Builders bolt one-metre bars into machine frames and benches, and clamp accessories anywhere along all four long sides.

- Brackets and caps need a 40 x 40 mm outline with R4.5 corners and a slot centred on each side.
- Sliding nuts, 22 mm long, M8 or smaller, measured from the outer face: lip at most 4.5 mm deep; nut body up to 20 mm wide down to 7.5 mm, then narrowing at 45 degrees to 12.25 mm at most.
- Cover strips, rim 9.8 mm wide and 1 mm thick, must not stand proud.
- Customers cut an M8 thread on the centre line at either end.
- 380 N at the middle of a 1000 mm span: sag under 2 mm, both ways up.
- 400 N outward pull on a nut; 8 Nm on M6 nuts, 15 Nm on the M8 thread.
- Mass up to 1.3 kg.
- Dry indoor use; long sides black.
- 200,000 a year.

Sag and mass pull against each other here, so the metal goes to the corners. Four hollow cells with 1.1 mm walls stand on 1.9 mm diagonal webs around a small core. That gives 63,000 mm⁴ and 1.85 mm of sag at 1.14 kg. Solid corners would weigh 1.69 kg.

The constant section and the volume suit extrusion in 6063-T6, with 0.3 mm radii on the small corners. Bars are sawn from lengths already anodised black, so the ends stay bare.

The mouth is 8.4 mm and the cavity 21 mm wide, which leaves room for extrusion tolerance around an M8 screw and a 20 mm nut. Hooks reach 4.3 mm below the face, but their arms are only 1.7 mm thick, to save mass. A step 10.3 mm wide and 1.1 mm deep seats the cover strip.

The 6.8 mm bore is the M8 tapping size. The 11.6 mm core leaves 1.8 mm outside the thread.

The part in build123d (millimetres):

```python
"""Profile."""

from build123d import *

LENGTH = 1000
SIDE = 40
CORNER_R = 4.5
SLOTS = 4
MOUTH_W = 8.4
RECESS_W = 10.3     # seat of a cover strip
RECESS_DEPTH = 1.1
CAVITY_W = 21
LIP_T = 1.7
HOOK_W = 2.4
HOOK_DEPTH = 4.3    # outer face to the land that the nut bears on
CORE = 11.6
BORE_D = 6.8        # tapping size for ISO M8 x 1.25, supplied plain
WEB_T = 1.9         # the webs lie on the diagonals
CELL_WALL = 1.1
EDGE_R = 0.3        # on every small corner of the section
FACE = SIDE / 2
WEB_OFFSET = WEB_T / 2 * 2 ** 0.5  # half a web at 45 degrees, measured along a face

with BuildSketch() as slot:
    with BuildLine():
        flank = Polyline(
            (0, FACE),
            (RECESS_W / 2, FACE),
            (RECESS_W / 2, FACE - RECESS_DEPTH),
            (MOUTH_W / 2, FACE - RECESS_DEPTH),
            (MOUTH_W / 2, FACE - HOOK_DEPTH),
            (MOUTH_W / 2 + HOOK_W, FACE - HOOK_DEPTH),
            (MOUTH_W / 2 + HOOK_W, FACE - LIP_T),
            (CAVITY_W / 2, FACE - LIP_T),
            (CAVITY_W / 2, CAVITY_W / 2 + WEB_OFFSET),
            (CORE / 2 - WEB_OFFSET, CORE / 2),
            (0, CORE / 2),
        )
        mirror(flank, about=Plane.YZ)
    make_face()

# Hollow of a corner cell, concentric with the outer corner
with BuildSketch() as cell:
    hollow = FACE - CAVITY_W / 2 - 2 * CELL_WALL
    with Locations((FACE - CELL_WALL, FACE - CELL_WALL)):
        Rectangle(hollow, hollow, align=Align.MAX)
    fillet(cell.vertices().sort_by_distance((0, 0))[-1], CORNER_R - CELL_WALL)

with BuildPart() as profile:
    with BuildSketch() as section:
        RectangleRounded(SIDE, SIDE, CORNER_R)
        with PolarLocations(0, SLOTS):
            add([slot.sketch, cell.sketch], mode=Mode.SUBTRACT)
        # The die leaves no corner sharp
        blended = section.edges().filter_by(GeomType.CIRCLE).vertices()
        fillet(section.vertices() - blended, EDGE_R)
        Circle(BORE_D / 2, mode=Mode.SUBTRACT)
    extrude(amount=LENGTH)  # sawn from an anodised mill length, so both ends are bright metal

result = profile.part
```
